This is the lid of a robotic mower's sealed electronics box, and it carries the controls. 30,000 a year. Distances are from the rear axle, heights from the ground.

- Lower rim: 504 × 234 mm outline at the groove's inner edge, joint at 137. A groove 4 wide and 5 deep holds 3.4 mm of foam; 16 screws of 3.5 mm stand outside it.
- Height dial: 130 ahead, on a 16 mm journal with its thrust face at 208. The 0.8 kg cutting unit hangs from it. It turns 280 degrees and may be forced to 3 N m at either end, on a lug at 28 mm radius.
- Keypad panel: 72 × 98, centred 43 ahead, seated at 204.
- Stop button: 30 × 95, centred 33 behind, travel 6, bottoming at 204. Its collar, 54 × 124 on the same centre, is seated at 204 and has screws at ±56.
- Charging contacts: 369 ahead, ±20, seated at 162. Their tabs pass down through the roof 357 ahead, each in a rubber seal.
- Rain electrodes: two M3 screws with sealing rings, 65 behind, ±7, seated at 204.
- Vent: a 12.7 mm membrane, welded on at 162, 20 behind and 97 to the left.
- Two circuit boards hang inside. A third stands upright at the tail, 110 behind, and is held at its top edge, at 156.
- Outdoors, water jets.

The part must seal, carry the dial's load and locate the controls, so I make it one moulding in glass-filled PP with 3 mm walls. It rises in steps to the heights asked for, and its sides lean 3 to 5 degrees so that it leaves the tool straight.

A 2.2 mm tongue enters the rim groove and squeezes the foam from 3.4 to 2.4 mm. The screws stay outside the seal.

The dial's bearing is a 14 mm deep boss with a 16.3 mm bore and an O-ring seat at its top. The thrust face lies outside that ring, so the hanging load does not rub on the seal. Two stop blocks, 2.6 × 10 mm, take 3 N m / 28.3 mm = 106 N. Their roots see about 23 MPa.

Panel, stop collar and contact screws go into blind bosses, and the boards hang on bosses that end under the roof. None of these screws opens a path for water. A low kerb locates the keypad's gasket.

CAD program (CadQuery, mm):

```python
"""Upper chassis."""

import math
import cadquery as cq

SIDES = (-1, 1)
DRAFT, LEAST_DRAFT, PIN_DRAFT = 1.0, 0.6, 0.55
WALL, THIN_WALL = 3.0, 2.5
PILOT = 2.8
PASSAGE = 4.2
SMALL_PILOT = 2.3
SMALL_BOSS = 6.2
BOARD = 1.6
FLOOR = 90
RIM = 132
JOINT = 137
TUB = [(-385, 0, 250), (-376, 66, 10), (-332, 55, 45), (-298, 66, 30), (-232, 84, 50), (-170, 117, 70), (34, 117, 12), (48, 98, 30), (66, 84, 60), (92, 71, 30), (118, 70, 12), (119, 0, 300)]
GROOVE = 4
RIM_WIDTH = 6.5
RIM_SCREWS = [(-382, 73), (-290, 78), (-205, 108), (-123, 126), (-46, 126), (44, 118), (104, 79), (128, 38)]
BASE_TOP, NOSE_TOP, HUMP_TOP, DECK = 162, 182, 186, 204
NOSE = [(-350, 0, 200), (-348, 43, 10), (-170, 61, 5), (-169, 0, 200)]
HUMP = [(-190, 0, 300), (-188, 66, 14), (-60, 80, 300), (40, 80, 100), (97, 58, 20), (98.1, 0, 300)]
CONSOLE = [(-182.5, 0, 300), (-181.5, 47, 16), (-120, 57, 300), (-30, 64, 300), (67, 67, 22), (74, 0, 300)]
PLATFORM, PLATFORM_H = [(-180, 52, 50), (0, 52, 1)], 1  # round the dial and the panel
PANEL_OPENING = (-72, -20, -39, 39)
PANEL_SCREWS = [(-80, 44), (-12, 44)]
PANEL_BRIDGE = -42
BRIDGE_W = 5
PANEL_GASKET_W = 3.5
STOP_X = 33
STOP_TOP = 235
STOP_FOOT = 210
STOP_SPRING_TOP, STOP_STROKE = STOP_TOP - THIN_WALL, STOP_FOOT - DECK
COLLAR = (STOP_X - 27, STOP_X + 27, -62, 62)
COLLAR_SCREW_Y = 56
STOP_SPRING_Y = 16
STOP_SPRING_D = 11.5
STOP_WIRE = 0.8
STOP_PEG = 5.2
RAIN = (65, 7)
RAIN_FOOT = 198
VENT = (20, -97)
VENT_HOLE = 5.5
CONTACT_Y = 20
CONTACT_TAB = -357
CONTACT_SCREW = -369
CONTACT_SEAL = (-3.5, 3.5, -6, 6, 3)
CONTACT_SEAL_T = 3
CONTACT_SEAL_Z = 157
PANEL_Z = 191
PANEL_BOARD_SCREWS = [(-77, 30), (-13, 30), (50, 30)]
SENSOR_Z = 169
SENSOR_SCREWS = [(-337, 8), (-288, 29)]
TAIL_BOARD = (FLOOR + WALL, 156, -36, 36)
TAIL_X = 110
TAIL_SLOT_Y = 31
DISC_X = -130
JOURNAL_D = 16
JOURNAL_FOOT = 194
JOURNAL_TOP = 208
THRUST_R = 12
DIAL_R = 36
DIAL_START = 215
DIAL_STEP = 40
DIAL_SWEEP = 280
DETENT_R = 22
DETENT_Y = -16
DETENT_SEAT = 207


def slope(degrees):
    return math.tan(math.radians(degrees))


def polar(radius, degrees, x=0, y=0):
    return x + radius * math.cos(math.radians(degrees)), y + radius * math.sin(math.radians(degrees))


def whole(half):
    """A symmetric outline from its half at y >= 0."""
    return [*half, *((x, -y, *rest) for x, y, *rest in reversed(half) if y)]


def paired(places):
    """Each place with its twin on the other side."""
    return [(x, side * y, *rest) for x, y, *rest in places for side in (SIDES if y else (1,))]


def flipped(corners, side):
    return [(x, side * y, *rest) for x, y, *rest in corners]


def oblong(x0, x1, y0, y1, radius=0):
    return [(x0, y0, radius), (x1, y0, radius), (x1, y1, radius), (x0, y1, radius)]


def outline(corners, z=0, grow=0):
    """A closed wire through corners (x, y) or (x, y, radius), moved outward by grow."""
    spots = [cq.Vector(c[0], c[1], 0) for c in corners]
    hand = math.copysign(1, sum(a.cross(b).z for a, b in zip(spots, spots[1:] + spots[:1])))
    ways = [(b - a).normalized() for a, b in zip(spots, spots[1:] + spots[:1])]
    outs = [cq.Vector(w.y, -w.x, 0) * hand for w in ways]
    moved = [p + (outs[i - 1] + outs[i]) * (grow / (1 + outs[i - 1].dot(outs[i]))) for i, p in enumerate(spots)]
    bends = []
    for i, p in enumerate(moved):
        radius, turn = (*corners[i], 0)[2], math.atan2(ways[i - 1].cross(ways[i]).z, ways[i - 1].dot(ways[i]))
        if not radius or abs(turn) < 1e-3:
            bends.append([(p.x, p.y)])
            continue
        radius = max(radius + grow * hand * math.copysign(1, turn), 0.3)
        reach = min(radius * math.tan(abs(turn) / 2), 0.49 * (p - moved[i - 1]).Length, 0.49 * (moved[(i + 1) % len(moved)] - p).Length)
        bend = [p - ways[i - 1] * reach, p + (ways[i] - ways[i - 1]).normalized() * (reach * math.tan(abs(turn) / 4)), p + ways[i] * reach]
        bends.append([(q.x, q.y) for q in bend])
    path = cq.Workplane("XY", origin=(0, 0, z)).moveTo(*bends[0][0])
    for i, bend in enumerate(bends):
        if i:
            path = path.lineTo(*bend[0])
        if len(bend) == 3:
            path = path.threePointArc(bend[1], bend[2])
    return path.close().val()


def stepped(corners, levels):
    """A solid through one outline at several levels (z, grow)."""
    return cq.Solid.makeLoft([outline(corners, z, grow) for z, grow in levels], True)


def prism(corners, z0, z1, draft=DRAFT, grow=0):
    """The outline stands at z0 and narrows by the draft toward z1; a negative draft widens it."""
    if not draft:
        return cq.Solid.extrudeLinear(outline(corners, z0, grow), [], cq.Vector(0, 0, z1 - z0))
    return stepped(corners, [(z0, grow), (z1, grow - abs(z1 - z0) * slope(draft))])


def peg(x, y, d, z0, z1, draft=DRAFT):
    """A round boss or core pin, d across at z0, which narrows by the draft toward z1."""
    base, way = cq.Vector(x, y, z0), cq.Vector(0, 0, math.copysign(1, z1 - z0))
    if not draft:
        return cq.Solid.makeCylinder(d / 2, abs(z1 - z0), base, way)
    return cq.Solid.makeCone(d / 2, d / 2 - abs(z1 - z0) * slope(draft), abs(z1 - z0), base, way)


def tube(x, y, outside, bore, z0, z1, draft=LEAST_DRAFT):
    """A hollow boss that stands on z0, with both sizes true at its free end z1."""
    return peg(x, y, outside, z1, z0, -draft).cut(peg(x, y, bore, z1, z0, PIN_DRAFT))


def pilot(x, y, z0, z1, d=PILOT):
    """The cored hole for a thread-forming screw, with its mouth at z0."""
    return peg(x, y, d, z0, z1, PIN_DRAFT)


def band(corners, inner, outer, z0, z1, draft=DRAFT):
    """A wall that follows an outline, between two offsets of it, and thins toward z1."""
    return prism(corners, z0, z1, draft, outer).cut(prism(corners, z0, z1, -draft, inner))


def rib(a, b, thickness, z0, z1, draft=LEAST_DRAFT):
    """A straight rib from a to b, with its root at z0."""
    across = cq.Vector(a[1] - b[1], b[0] - a[0], 0).normalized() * (thickness / 2)
    return prism([(p[0] + s * across.x, p[1] + s * across.y) for p, s in ((a, 1), (b, 1), (b, -1), (a, -1))], z0, z1, draft)


def group(solids):
    """Several solids on one stack, to be joined or cut together."""
    return cq.Workplane("XY").newObject(list(solids))


def nearest(line, x, y):
    """The point of a smooth outline that lies nearest to x, y."""
    spot, vertex = cq.Vector(x, y, 0), cq.Vertex.makeVertex(x, y, 0)
    edge = min(line.Edges(), key=lambda e: e.distance(vertex))
    if edge.geomType() == "CIRCLE":
        centre = edge.arcCenter()
        return centre + (spot - centre).normalized() * edge.radius()
    start, way = edge.startPoint(), edge.tangentAt(0)
    return start + way * (spot - start).dot(way)


def rim_screws():
    """The places of the rim screws, all at one distance outside the tub."""
    line = outline(whole(TUB), 0, RIM_WIDTH + 2.5)
    return paired([(round(p.x, 1), round(p.y, 1)) for p in (nearest(line, x, y) for x, y in RIM_SCREWS)])


def tail_slot(floor, mouth):
    """The room of the tail board, from the floor of a slot to its flared mouth."""
    way, plan = math.copysign(1, mouth - floor), oblong(TAIL_X - BOARD, TAIL_X, -TAIL_SLOT_Y - 2, TAIL_SLOT_Y + 2)
    return stepped(plan, [(floor, 0.1), (mouth - 2 * way, 0.1 + (abs(mouth - floor) - 2) * slope(PIN_DRAFT)), (mouth, 1.5)])


def upper_body(wall):
    return group(prism(whole(plan), z0 - wall, z1 - wall, draft, -wall) for plan, z0, z1, draft in
                 ((TUB, JOINT + WALL, BASE_TOP, 5), (NOSE, BASE_TOP - 1, NOSE_TOP, 5), (HUMP, BASE_TOP - 1, HUMP_TOP, 5), (CONSOLE, HUMP_TOP - 1, DECK, 3)))


def dial_marks():
    return [DIAL_START + DIAL_STEP * k for k in range(DIAL_SWEEP // DIAL_STEP + 1)]


def panel_openings():
    """One for the display and one for the keys."""
    x0, x1, y0, y1 = PANEL_OPENING
    return [oblong(x0, PANEL_BRIDGE - BRIDGE_W / 2, y0, y1, 4), oblong(PANEL_BRIDGE + BRIDGE_W / 2, x1, y0, y1, 4)]


def stop_spring_seats(z0, z1):
    """Two crosses of ribs, each of which centres the end of a spring."""
    r = STOP_SPRING_D / 2 - STOP_WIRE - 0.35
    return [rib(polar(r, a, *at), polar(-r, a, *at), 2, z0, z1, 2) for at in paired([(STOP_X, STOP_SPRING_Y)]) for a in (0, 90)]


def contact_slot(y):
    return oblong(CONTACT_TAB - 2.1, CONTACT_TAB + 0.9, y - 3.6, y + 3.6, 0.5)


def panel_gasket_outline():
    x0, x1, y0, y1 = PANEL_OPENING
    return oblong(x0 - PANEL_GASKET_W, x1 + PANEL_GASKET_W, y0 - PANEL_GASKET_W, y1 + PANEL_GASKET_W, 4 + PANEL_GASKET_W)


tub, ceiling, screws = whole(TUB), DECK - WALL, rim_screws()
upper = (
    cq.Workplane(obj=prism(tub, JOINT, JOINT + WALL, DRAFT, RIM_WIDTH))
    .union(group(peg(x, y, 9, JOINT, JOINT + WALL) for x, y in screws))
    .union(upper_body(0))
    .cut(upper_body(WALL))
    .union(group([band(tub, 0.9, GROOVE - 0.9, JOINT, RIM + 2.4, 3)]))
    .cut(group(peg(x, y, PASSAGE, JOINT, JOINT + WALL, 0) for x, y in screws))
)

# dial and panel, stop collar and rain electrodes stand on low platforms
x, y = RAIN
platforms = [whole(PLATFORM), oblong(*COLLAR, 16), oblong(x - 8, x + 4.6, -y - 4.6, y + 4.6, 4.4)]
upper = upper.cut(group([prism(whole(CONSOLE), DECK, DECK - PLATFORM_H, 0, 1).cut(*[prism(plan, DECK, DECK - 2, -10, 0.2) for plan in platforms])]))

# the dial's bearing with its seal seat and thrust face, the scale, two stops and the detent's boss
r, gland = JOURNAL_D / 2 + 0.15, JOURNAL_D / 2 + 1.5
bearing = (
    cq.Workplane("XZ", origin=(DISC_X, 0, 0))
    .polyline([(0, JOURNAL_FOOT), (r + 0.5, JOURNAL_FOOT), (r, JOURNAL_FOOT + 0.8), (r, JOURNAL_TOP - 2.8), (gland, JOURNAL_TOP - 2.8), (gland, JOURNAL_TOP - 0.5), (gland + 0.4, JOURNAL_TOP),
               (0, JOURNAL_TOP)])
    .close()
    .revolve(360, (0, 0, 0), (0, 1, 0))
)
stops = [prism(flipped(oblong(27, 29.6, 1.65, 11.6), side), DECK - 1, JOURNAL_TOP + 7, LEAST_DRAFT)
         .rotate(cq.Vector(0, 0, 0), cq.Vector(0, 0, 1), a).translate(cq.Vector(DISC_X, 0, 0))
         for side, a in zip(SIDES, dial_marks()[::len(dial_marks()) - 1])]
upper = (
    upper.union(group([peg(DISC_X, 0, JOURNAL_D + 6, JOURNAL_FOOT, ceiling + 1, -DRAFT), peg(DISC_X, 0, 2 * THRUST_R + 3.4, DECK - 1, JOURNAL_TOP)]))
    .cut(bearing)
    .cut(group(rib(polar(DIAL_R + 2, a, DISC_X), polar(DIAL_R + 8, a, DISC_X), 1.4, DECK, DECK - 0.6, 0) for a in dial_marks()))
    .union(group(stops))
)
x, y = DISC_X + DETENT_R, DETENT_Y
upper = (
    upper.union(group([peg(x, y, SMALL_BOSS + 1, DECK - 1, DETENT_SEAT), peg(x, y, SMALL_BOSS, ceiling + 1, DETENT_SEAT - 12),
                       *[peg(x + side * 4.7, y + 5, 2, DECK - 1, DETENT_SEAT + 1.2, 0) for side in SIDES]]))
    .cut(group([pilot(x, y, DETENT_SEAT, DETENT_SEAT - 10, SMALL_PILOT)]))
)

# panel openings with a kerb that locates their gasket, the stop button's guide and spring seats, and the blind bosses of the console
blind = paired([*PANEL_SCREWS, (STOP_X, COLLAR_SCREW_Y)])
upper = (
    upper.cut(group(prism(plan, ceiling, DECK, 0) for plan in panel_openings()))
    .union(group([band(panel_gasket_outline(), 0.05, 1.1, DECK - 1, DECK + 1.2)]))
    .union(group([peg(STOP_X, 0, STOP_PEG, DECK - 1, STOP_SPRING_TOP - STOP_STROKE - 0.5, LEAST_DRAFT), *stop_spring_seats(DECK - 1, DECK + 8)]))
    .union(group(peg(x, y, SMALL_BOSS, ceiling + 1, DECK - 11) for x, y in blind))
    .cut(group(pilot(x, y, DECK, DECK - 9, SMALL_PILOT) for x, y in blind))
)

# the rain electrodes stand in a low rim that drains to the tail; the vent's hole
x, y = RAIN
rain_rim = band(oblong(x - 3.4, x + 3.4, -y - 3.4, y + 3.4, 3.2), 0, 1.2, DECK - 1, DECK + 1.2).cut(rib((x, 0), (x + 6, 0), 1.6, DECK - 1, DECK + 2, 0))
upper = (
    upper.union(group([*[peg(x, side * y, SMALL_BOSS + 0.6, ceiling + 1, RAIN_FOOT) for side in SIDES], rain_rim]))
    .cut(group([*[peg(x, side * y, 3.3, DECK, RAIN_FOOT, 0.5) for side in SIDES], peg(*VENT, VENT_HOLE, BASE_TOP - WALL, BASE_TOP, 0)]))
    .union(group(tube(x, y, SMALL_BOSS, SMALL_PILOT, ceiling, PANEL_Z + BOARD) for x, y in paired(PANEL_BOARD_SCREWS)))
    .union(group(tube(x, y, SMALL_BOSS, SMALL_PILOT, NOSE_TOP - WALL, SENSOR_Z + BOARD) for x, y in paired(SENSOR_SCREWS)))
    .union(group(rib((TAIL_X - 7, y), (TAIL_X + 5.5, y), 2.2, BASE_TOP - 2, TAIL_BOARD[1] - 5).cut(tail_slot(TAIL_BOARD[1] + 0.2, TAIL_BOARD[1] - 5))
                 for y in (-TAIL_SLOT_Y, TAIL_SLOT_Y)))
)

# seats of the charging contacts
for y in (side * CONTACT_Y for side in SIDES):
    tab = cq.Vector(CONTACT_TAB, y, 0)
    upper = (
        upper.union(group([peg(CONTACT_SCREW, y, SMALL_BOSS, BASE_TOP - 1, BASE_TOP - 12)]))
        .union(group([prism(oblong(*CONTACT_SEAL), BASE_TOP - 1, CONTACT_SEAL_Z, DRAFT, 2).translate(tab)]))
        .cut(group([pilot(CONTACT_SCREW, y, BASE_TOP, BASE_TOP - 10, SMALL_PILOT), prism(contact_slot(y), BASE_TOP - WALL, BASE_TOP, 0),
                    prism(oblong(*CONTACT_SEAL), CONTACT_SEAL_Z, CONTACT_SEAL_Z + CONTACT_SEAL_T, 3, -0.45).translate(tab)]))
    )

result = upper
```
